Please design the driving gear of a final planetary stage, 6 : 1, running in wash water without oil.

It is pressed into a steel disc that turns it: a 6 mm hole, 5.2 mm deep. Take the mouth of that hole as zero. Four plastic planets with 24 teeth, module 0.7, 20 degrees, shift −0.4, lie at 0.4 to 9.4 mm, with their axes 12.6 mm from this gear's. The output disc's face is at 9.9 mm. The fixed ring has 60 teeth.

A 3 mm steel pin, held in the output disc, runs right through along the axis. It guides the gear into mesh at assembly, but once loaded the gear must be free to centre itself between the planets.

Torque is 2 N m at worst, at standstill; as a rule the gear turns at 114 rpm. One per drive, 300 drives a year.

For 6 : 1 with a 60-tooth ring the sun needs 60 / 5 = 12 teeth. So few would be undercut at 20 degrees; a shift of +0.4 prevents that (0.30 is the least) and matches the planets' −0.4, which keeps the 12.6 mm centres.

It is turned from 316 bar and hobbed. The 6.04 mm shank is thinner than the 7.2 mm tooth roots, so the hob runs out freely, and the end of the teeth forms a shoulder that seats on the disc. The shank is knurled and pressed in. It is 4.9 mm long, so it stays short of the hole's far end.

The teeth are 9 mm long: 8.6 mm of them meet the planets, and 0.9 mm remains to the output disc.

A 3.2 mm bore leaves 0.1 mm all round the pin, enough for the gear to float. The hollow shank then carries 2 N m at about 51 MPa in shear.

The model, in CadQuery:

```python
"""Sun."""

import math
import cadquery as cq

FINE_EDGE = 0.3
SLIP = 0.05  # the tooth outline is drawn this much past the blank's tip radius
MODULE, PRESSURE_ANGLE, SHIFT, BACKLASH = 0.7, 20, 0.4, 0.06
SUN_TEETH = 12
FACE_W = 9
SUN_D = 10.3
DISC_T = 4.5
DISC_BOSS_H = 0.7
SUN_SHANK_D, SUN_TIGHT, SUN_BORE = 6, 0.04, 3.2  # the shank is knurled; under load the planets centre the gear, clear of the 3 mm pin


def chamfered(corners):
    """The corners of a half section as plain (diameter, z) points, with their chamfers cut."""
    points = []
    for k, (d, z, *size) in enumerate(corners):
        if not size:
            points.append((d, z))
            continue
        for other in (corners[k - 1], corners[(k + 1) % len(corners)]):
            part = size[0] / math.hypot((other[0] - d) / 2, other[1] - z)
            points.append((d + (other[0] - d) * part, z + (other[1] - z) * part))
    return points


def polar(radius, degrees):
    return radius * math.cos(math.radians(degrees)), radius * math.sin(math.radians(degrees))


def involute(angle):
    return math.tan(angle) - angle


def gear_flank(teeth, shift, thinner, outer):
    """One flank from the base circle to radius outer: (radius, degrees from the tooth's middle)."""
    alpha, pitch = math.radians(PRESSURE_ANGLE), MODULE * teeth / 2
    base = pitch * math.cos(alpha)
    half = (MODULE * (math.pi / 2 + 2 * shift * math.tan(alpha)) - thinner) / (2 * pitch) + involute(alpha)
    radii = [base + (outer - base) * (k / 4) ** 1.5 for k in range(5)]
    return [(r, math.degrees(half - involute(math.acos(min(1.0, base / r))))) for r in radii]


def gear_outline(workplane, teeth, shift, thinner, inner, outer):
    """An involute spur gear with a tooth on +X."""
    flank, step = gear_flank(teeth, shift, thinner, outer), 360 / teeth
    base, foot = flank[0]
    outline = workplane.moveTo(*polar(inner, -foot))
    for middle in (k * step for k in range(teeth)):
        rising = [polar(r, middle - a) for r, a in flank]
        falling = [polar(r, middle + a) for r, a in reversed(flank)]
        outline = (
            outline.lineTo(*rising[0])
            .spline(rising[1:], includeCurrent=True)
            .threePointArc(polar(outer, middle), falling[0])
            .spline(falling[1:], includeCurrent=True)
            .lineTo(*polar(inner, middle + foot))
            .threePointArc(polar(inner, middle + step / 2), polar(inner, middle + step - foot))
        )
    return outline.close()


def root_radius(teeth, shift):
    return MODULE * (teeth / 2 + shift - 1.25)


def sun_gaps(width):
    """What the hob takes from a sun's blank."""
    blank = cq.Workplane("XY").circle(SUN_D)
    return gear_outline(blank, SUN_TEETH, SHIFT, BACKLASH, root_radius(SUN_TEETH, SHIFT), SUN_D / 2 + SLIP).extrude(width)


DISC_H = DISC_T + DISC_BOSS_H
SUN_SHANK_L = DISC_H - FINE_EDGE


def sun_section(width):
    return [(SUN_BORE, -SUN_SHANK_L), (SUN_SHANK_D + SUN_TIGHT, -SUN_SHANK_L, FINE_EDGE), (SUN_SHANK_D + SUN_TIGHT, 0), (SUN_D, 0), (SUN_D, width, FINE_EDGE), (SUN_BORE, width, FINE_EDGE)]


width = FACE_W

sun = (
    cq.Workplane("XZ")
    .polyline([(d / 2, z) for d, z in chamfered(sun_section(width))])
    .close()
    .revolve(360, (0, 0, 0), (0, 1, 0))
    .cut(sun_gaps(width))
)

result = sun
```
